Please design the rear half of a launcher's round housing. Datum: table z 0, body axis x = y = 0, rear +y; mm.

The front half meets it at y = 0. Its outside radius is 81.6 at z 29.3, 78.4 at 38 where it steps in to 77.8, then 72.7 at 53, 69 at 73, 67.8 at 100 and 68.6 at 127. A tongue on its inner side, 0.95 thick, reaches 2 past the seam.

Below, the base's rim is at z 29.3, with screw holes at (±38, 54) under seats at z 32. Inside the rim a lip centres the housing: its outside radius is 79.3 at the rim and 78.3 at its top, z 32, and it is cut away at the rear within x ±30. Above, the collar lands at z 127; its screw boss ends at z 124.5, at (0, 45). Its centring ring, radius 64.6 to 66.4, reaches down inside the housing to z 125. A pocket in its bottom edge at x 0, 7 wide and 0.9 high, clears the stub of a mould's gate. Screws are 2.6 × 8, driven upward.

The housing is lowered over a fitted board with its top at z 31.5 and its rear edge at y 75.8. The USB-C socket is at x −8, mouth y 77. The slide switch's body ends at y 75.6; its 2 wide lever travels x 7 to 11 and reaches y 79.6. Lamps are at x 0. A hand leans on the top with 110 N. 50,000 a year.

The waist is narrower than both ends, so this half is moulded in ABS and pulled to the rear; plain slides form the vertical screw holes.

The wall is 2 mm. At the seams its inner side is cut back to leave a 0.95 mm leaf over the front half's tongue, with 0.1 mm between them. Top and bottom edges bear on a 0.3 mm outer land and fall away inside, which keeps the visible joint closed. Only the flat panel's bottom edge and 9 mm in the middle of the top edge, where the mould's gate sits under the collar's pocket, are level right through.

Two bottom bosses take the base screws, and webs join them to the wall. One channel-shaped tab reaches in to the collar's boss; its side flanges deepen toward the wall, where bending is greatest.

The curved wall would stand too far from the socket, so a flat panel is sunk to y 77.2. At 1.2 mm thick it clears the switch by 0.4 mm and the board's edge by 0.2 mm. Socket and lever openings are notches open at the bottom, because the shell comes down over them.

The model, in build123d:

```python
"""Rear shell."""

import math
from build123d import *

WALL = 2  # base, shells and collar


def polar(centre, radius, angle):
    return centre[0] + radius * math.cos(math.radians(angle)), centre[1] + radius * math.sin(math.radians(angle))


PILOT_D, CLEAR_D, BOSS_D, PILOT_DEPTH = 2.1, 2.9, 5.5, 8.5
SKIRT_R = 81.7
SKIRT_Z = 29.3
LIP_Z = 32  # top of the lip that centres the shells
SHELL_SCREWS = [(sx * 38, sy * 54) for sy in (-1, 1) for sx in (-1, 1)]
BAND_R, BAND_Z, BAND_STEP = 78.4, 38, 0.6
SHELL_R, SHELL_Z = 68.6, 127
WAIST = [(BAND_R - BAND_STEP, BAND_Z), (72.7, 53), (69, 73), (67.8, 100), (SHELL_R, SHELL_Z)]
LAP, LAP_T = 2, 0.95  # lap joint along the side seams
EDGE_LAND, EDGE_RELIEF = 0.3, 6  # top and bottom edge bear on their outer land, and fall away inside it by so many degrees
SHELL_BOSS_H = 10
GATE_LAND_W = 9
TAB_W, TAB_Z = 11, 124.5  # tabs that carry the collar
PANEL_W, PANEL_Y, PANEL_Z, PANEL_T = 32, 77.2, 36.9, 1.2  # flat for socket and switch at the rear
DECK_SCREWS = [polar((0, 0), 45, a) for a in (210, 330, 90)]
BOARD_T = 1.6
BOARD_Z = SKIRT_Z + 0.6  # a plug's grip of 12.35 x 6.5 clears the skirt
BOARD_TOP = BOARD_Z + BOARD_T
USB_AT = (-8, 9.6)
USB_W = 8.94
USB_H = 3.26
SWITCH_AT = (9, 9.4)
SWITCH_SIZE = (10.6, 4.4, 4.4)
SWITCH_STEP = 2
SWITCH_TRAVEL = 2 * SWITCH_STEP
LAMP_X = 0
UP = (Align.CENTER, Align.CENTER, Align.MIN)


def taper(at, z0, z1, r0, r1=None, mode=Mode.ADD):
    """An upright cylinder or cone, r0 at z0 and r1 at z1."""
    (low, r_low), (high, r_high) = sorted([(z0, r0), (z1, r0 if r1 is None else r1)])
    with Locations((*at, low)):
        if r_low == r_high:
            Cylinder(r_low, high - low, align=UP, mode=mode)
        else:
            Cone(r_low, r_high, high - low, align=UP, mode=mode)


def turned(points, at=(0, 0)):
    """The solid of a (radius, z) outline about an upright axis."""
    with BuildPart() as solid:
        with BuildSketch(Plane.XZ):
            Polygon(*points, align=None)
        revolve(axis=Axis.Z)
    return solid.part.moved(Location(at))


def shell_strip(inner, outer):
    """The shell's section between two depths under its outside; an outer depth of 0 is the outside itself, with its band."""
    with BuildSketch() as strip:
        with BuildLine():
            ends = []
            for depth in (inner, outer):
                waist = Spline(*[(r - depth, z) for r, z in WAIST])
                step = [(BAND_R, BAND_Z)] if depth == 0 else []
                band = Polyline(waist @ 0, *step, (SKIRT_R - 0.1 - depth, SKIRT_Z))
                ends.append((waist @ 1, band @ 1))
            for a, b in zip(*ends):
                Line(a, b)
        make_face()
    return Plane.XZ * strip.sketch


def shell_room(depth):
    """All that lies within the shell's wall at this depth."""
    with BuildPart() as room:
        with BuildSketch(Plane.XZ):
            with BuildLine():
                waist = Spline(*[(r - depth, z) for r, z in WAIST])
                Polyline(waist @ 1, (0, SHELL_Z), (0, SKIRT_Z), (SKIRT_R - 0.1 - depth, SKIRT_Z), waist @ 0)
            make_face()
        revolve(axis=Axis.Z)
    return room.part


def shell_boss_cores(side):
    """The pilot holes in a shell's bottom bosses, and the pockets that keep those bosses thin."""
    with BuildPart() as cores:
        for x, y in SHELL_SCREWS:
            if y * side > 0:
                taper((x, y), LIP_Z, LIP_Z + PILOT_DEPTH, PILOT_D / 2)
                taper((x, y), LIP_Z, LIP_Z + 0.3, PILOT_D / 2 + 0.3, PILOT_D / 2)
                with BuildSketch(Plane.XY.offset(LIP_Z)):
                    with Locations((x, y + side * 13.8)):
                        SlotOverall(22, 3.5, rotation=90)
                extrude(amount=PILOT_DEPTH, taper=1)
    return cores.part


def shell_fittings(side):
    """Screw bosses and collar tabs of the front (-1) or rear (1) shell, run out to its wall."""
    with BuildPart() as fittings:
        for x, y in SHELL_SCREWS:
            if y * side > 0:
                with BuildSketch(Plane.XY.offset(LIP_Z)):
                    with Locations((x, y)):
                        Circle(BOSS_D / 2)
                        Polygon((-BOSS_D / 2, 0), (BOSS_D / 2, 0), (BOSS_D / 2 + 0.3, side * 22), (-BOSS_D / 2 - 0.3, side * 22), align=None)
                extrude(amount=SHELL_BOSS_H + 1, dir=(0, 0, 1))
        split(bisect_by=Plane.XY.rotated((side, 0, 0)).moved(Pos(0, side * SHELL_SCREWS[-1][1], LIP_Z + SHELL_BOSS_H)), keep=Keep.BOTTOM)
        for x, y in DECK_SCREWS:
            if y * side > 0:
                reach = math.sqrt(SHELL_R ** 2 - x ** 2) - abs(y) + 3
                with BuildSketch(Plane.XZ.offset(-y - side * reach)):  # a channel that tapers from the wall to the screw
                    with Locations((x, TAB_Z)):
                        Polygon((-6, 0.3), (-6, -10), (-4.2, -10), (-4.2, -WALL - 0.3), (4.2, -WALL - 0.3), (4.2, -10), (6, -10), (6, 0.3), align=None)
                with BuildSketch(Plane.XZ.offset(-y + side * 4.5)):
                    with Locations((x, TAB_Z)):
                        half = TAB_W / 2
                        Polygon((-half, -0.04), (-half, -3), (-4.5, -3), (-4.5, -WALL + 0.04), (4.5, -WALL + 0.04), (4.5, -3), (half, -3), (half, -0.04), align=None)
                loft(ruled=True)
                taper((x, y), TAB_Z - WALL - 1, TAB_Z + 1, CLEAR_D / 2, mode=Mode.SUBTRACT)
        if side > 0:
            with Locations((0, PANEL_Y - PANEL_T, SKIRT_Z)):
                Box(PANEL_W + 2 * PANEL_T, 10, PANEL_Z + PANEL_T + 0.2 - SKIRT_Z, align=(Align.CENTER, Align.MIN, Align.MIN))
        add(shell_room(WALL / 2), mode=Mode.INTERSECT)
        add(shell_boss_cores(side), mode=Mode.SUBTRACT)
    return fittings.part


def edge_reliefs():
    with BuildPart() as reliefs:
        for radius, z, inward in ((SKIRT_R - 0.1 - EDGE_LAND, SKIRT_Z, 1), (SHELL_R - EDGE_LAND, SHELL_Z, -1)):
            add(turned([(radius, z), polar((radius, z), -3, -inward * EDGE_RELIEF), (radius - 3, z - inward), (radius, z - inward)]))
        with Locations((0, 0, SHELL_Z)):
            Box(GATE_LAND_W, 2 * SKIRT_R, 4, mode=Mode.SUBTRACT)
    return reliefs.part


def both_seams(strip):
    return [*strip.faces(), *strip.rotate(Axis.Z, 180).faces()]


def panel_openings():
    """Notches for the charging socket and the switch lever, and the lamps' window."""
    with BuildPart() as openings:
        with BuildSketch(Plane.XZ.offset(-PANEL_Y + 4)):
            with Locations((USB_AT[0], BOARD_TOP + USB_H + 0.35)):
                RectangleRounded(USB_W + 0.7, 10, 1, align=(Align.CENTER, Align.MAX))
            with Locations((SWITCH_AT[0], BOARD_TOP + SWITCH_SIZE[2] / 2 + 1.25)):
                RectangleRounded(SWITCH_TRAVEL + 3, 10, 0.5, align=(Align.CENTER, Align.MAX))
            with Locations((LAMP_X, BOARD_TOP + 1.3)):
                Circle(1.2)
        extrude(amount=-12)
    return openings.part


with BuildPart() as shell:
    revolve(shell_strip(WALL, 0), Axis.Z, 180)
    extrude(both_seams(shell_strip(WALL + 1, WALL - LAP_T - 0.1)), LAP + 0.2, dir=(0, 1, 0), mode=Mode.SUBTRACT)
    add(edge_reliefs(), mode=Mode.SUBTRACT)
    add(shell_fittings(1))
    with Locations((0, PANEL_Y, PANEL_Z)):
        Box(PANEL_W, 10, 10, align=(Align.CENTER, Align.MIN, Align.MAX), mode=Mode.SUBTRACT)
    with Locations((0, PANEL_Y - PANEL_T, PANEL_Z)):  # the panel is flat inside too, clear of the switch's corner
        Box(PANEL_W, 10, 10, align=(Align.CENTER, Align.MAX, Align.MAX), mode=Mode.SUBTRACT)
    add(panel_openings(), mode=Mode.SUBTRACT)

result = shell.part
```
